Please design the lift-off cover for the service opening behind each station of a prize machine; 600 a year. Origin: the station's centre line and the cabinet's underside.

The opening is x = ±118 mm, heights 60 to 660. Other holes in the wall, out to x = ±142.5 and up to 659, must be covered too. The next cover's centre is 299.4 mm away, a mains inlet below reaches height 46, and the ceiling is at 713.

Two hooks at x = ±116.5 hang the cover on the sill. A cam lock, 19 mm across and 16 over its flats with a 32 mm cam, catches behind the wall above the opening. Inside are a 75 W supply at heights 15 to 112 and a circuit board at 119 to 219, which need air. A mirror, 230 x 302 mm, is taped on with its centre at 461. An M4 earth stud sits at (-100, 150). People may try to prise it open.

A flat sheet this tall could be levered away at its sides, where nothing holds it. I fold a 12 mm rim outward along both long edges of a 1.2 mm DC01 sheet, which stiffens it and leaves the inner face flat against the wall. Laser and brake do this without tooling, and powder coating follows.

The panel is 292 x 620 mm. It laps the opening by 28 mm at each side, which hides the outer holes, and leaves 7 mm to its neighbour. Above and below it laps by 10 mm, clear of the inlet.

The lock sits 13 mm below the opening's top, so its cam reaches 19 mm behind the wall. The lock's hole has flats to stop it turning. Eighteen slots, 48 x 3 mm, lie in two groups at heights 90 to 110 and 230 to 250, beside the supply's top and above the board. They are too narrow for a finger.

The part in build123d (millimetres):

```python
"""Service panel."""

import math
from build123d import *

T = 1.2  # cabinet sheet; every bend's inside radius is one thickness
B = 2 * T  # outside radius of its bends
PANEL_RIM = 12
PANEL_LAP = (28, 10)
PANEL_LOCK = 13
SERVICE_X, SERVICE_Z = 118, (60, 660)
PANEL_BOND = (-100, 150)
CUT = Mode.SUBTRACT


def front(y):
    """Sketch plane in x and z; a sheet on it grows toward the player."""
    return Plane.XZ.offset(-y)


def span(x0, x1, y0, y1, r=0, mode=Mode.ADD):
    with Locations(((x0 + x1) / 2, (y0 + y1) / 2)):
        RectangleRounded(abs(x1 - x0), abs(y1 - y0), r, mode=mode) if r else Rectangle(abs(x1 - x0), abs(y1 - y0), mode=mode)


def window(at, w, h, r=0, mode=CUT):
    span(at[0] - w / 2, at[0] + w / 2, at[1] - h / 2, at[1] + h / 2, r, mode)


def rounds(points, d, mode=CUT):
    with Locations(*points):
        Circle(d / 2, mode=mode)


def lock_face(at=(0, 0), grow=0.0):
    """Cam lock standard: 19 across, 16 over the flats."""
    disc = Face(Wire.make_circle(9.5 + grow))
    return disc.intersect(Face.make_rect(16 + 2 * grow, 30)).faces()[0].moved(Location(at))


def fold(plane, edge, at, lo, hi, angle, t=T, r=None):
    """Bends the sheet's N, E, S or W edge toward the plane's normal, and gives the plane of what follows: y runs on from the bend."""
    r = r or t
    out = {"N": plane.y_dir, "E": plane.x_dir, "S": -plane.y_dir, "W": -plane.x_dir}[edge]
    root = Plane(plane.origin + out * (at if edge in "NE" else -at), out.cross(plane.z_dir), plane.z_dir)
    lo, hi = (lo, hi) if edge in "NW" else (-hi, -lo)
    section = Face(Wire.make_polygon([root.from_local_coords(p) for p in ((lo, 0, 0), (hi, 0, 0), (hi, 0, t), (lo, 0, t))]))
    lift = t + r if angle > 0 else -r
    revolve(section, Axis(root.from_local_coords((0, 0, lift)), root.x_dir * math.copysign(1, angle)), abs(angle))
    return Plane(root.location * Location((0, 0, lift), (angle, 0, 0)) * Location((0, 0, -lift)))


def flange(plane, edge, at, lo, hi, angle, leg, t=T, r=None):
    """A bend and the straight leg after it."""
    after = fold(plane, edge, at, lo, hi, angle, t, r)
    middle = (lo + hi) / 2 * (1 if edge in "NW" else -1)
    extrude(after.location * Face.make_rect(hi - lo, leg).moved(Location((middle, leg / 2))), t, dir=after.z_dir)
    return after


def rear_panel(half, z0, z1):
    """Laps over an opening. It hangs on two hooks, a cam lock holds its top, and its rims keep its sides from being prised out."""
    face, x, low, high = front(T), half + PANEL_LAP[0] - B, z0 - PANEL_LAP[1], z1 + PANEL_LAP[1]
    with BuildSketch(face) as blank:
        span(-x, x, low, high)
        add(lock_face((0, z1 - PANEL_LOCK), 0.15), mode=CUT)
    with BuildPart() as part:
        extrude(blank.sketch, T)
        for edge, at in (("W", -x), ("E", x)):
            flange(face, edge, at, low, high, -90, PANEL_RIM - B)
    return part.part


with BuildPart() as part:
    add(rear_panel(SERVICE_X, *SERVICE_Z))
    with BuildSketch(front(T)):
        rounds([PANEL_BOND], 4, Mode.ADD)
        for z in (90, 100, 110, 230, 240, 250):  # vents beside the supply's top and above the board
            for x in (-60, 0, 60):
                window((x, z), 48, 3, 1.4, Mode.ADD)
    extrude(amount=T, mode=CUT)

result = part.part
```
